A folding machine's apron, a 25 mm plate, swings up about the fold line and pushes the sheet's overhang over. This bar forms the outer part of the apron's edge, where short flanges bear and wear is greatest. Heights are below the fold line, with the apron hanging down.
- Working length 1830 mm.
- It lies in a rebate 10 mm deep in the apron's front face. The rebate's shoulder is at 80.2 mm, and the apron's edge, with which the bar must be flush, at 0.5 mm.
- The apron has six M10 holes at 40 mm, 280 mm apart, and seven M12 holes at 62 mm, also 280 mm apart, both rows centred.
- A steel angle lies flat on the bar's front; its bolts pass through the bar into the M12 holes.
- A 25 mm flange presses on the outer corner with 90 kN over the full length.
- It must be replaceable.
- 150 a year.

The sheet rubs and presses on one corner, so that corner must be hard, and the bar must come off when it is worn. C45 suits both: it is sawn from bright flat bar and drilled in a jig, then the working edge is induction hardened and ground.

The bar is 1830 × 79.7 × 10 mm. From 80 mm stock that leaves 0.3 mm for grinding. It fills the rebate, flush with the apron's edge and front face.

Its lower edge stands on the rebate's shoulder, so the push goes into the plate and not into the screws: 90,000 / (1830 × 10) = 4.9 MPa there.

Six countersunk M10 screws hold it. Their heads have to be sunk because the angle lies flat over them; the countersinks take 5.7 of the 10 mm. Seven 13.5 mm holes let the angle's M12 bolts through.

The model, in CadQuery:

```python
"""Insert bar."""

import cadquery as cq

FINGERS = {76: 6, 102: 3, 127: 6, 153: 2}  # width: count of the machine's clamping fingers, which side by side span the working length
LENGTH = sum(w * n for w, n in FINGERS.items())
APRON_DROP = 0.5
INSERT_T, INSERT_H, INSERT_SCREWS_X, INSERT_SCREW_H = 10, -80.2, range(-700, 701, 280), -40
ANGLE_BOLTS_X = range(-840, 841, 280)
ANGLE_BOLT_H = -62

CLEAR = {4: 4.5, 5: 5.5, 6: 6.6, 8: 9, 10: 11, 12: 13.5, 16: 18}

piece = (
    cq.Workplane("XY", origin=(0, 0, INSERT_H))
    .box(LENGTH, INSERT_T, -APRON_DROP - INSERT_H, centered=(True, False, False))
    .copyWorkplane(cq.Workplane("XZ"))
    .pushPoints([(x, ANGLE_BOLT_H) for x in ANGLE_BOLTS_X])
    .hole(CLEAR[12])
    .pushPoints([(x, INSERT_SCREW_H) for x in INSERT_SCREWS_X])
    .cskHole(CLEAR[10], 22.4, 90)
)

result = piece
```
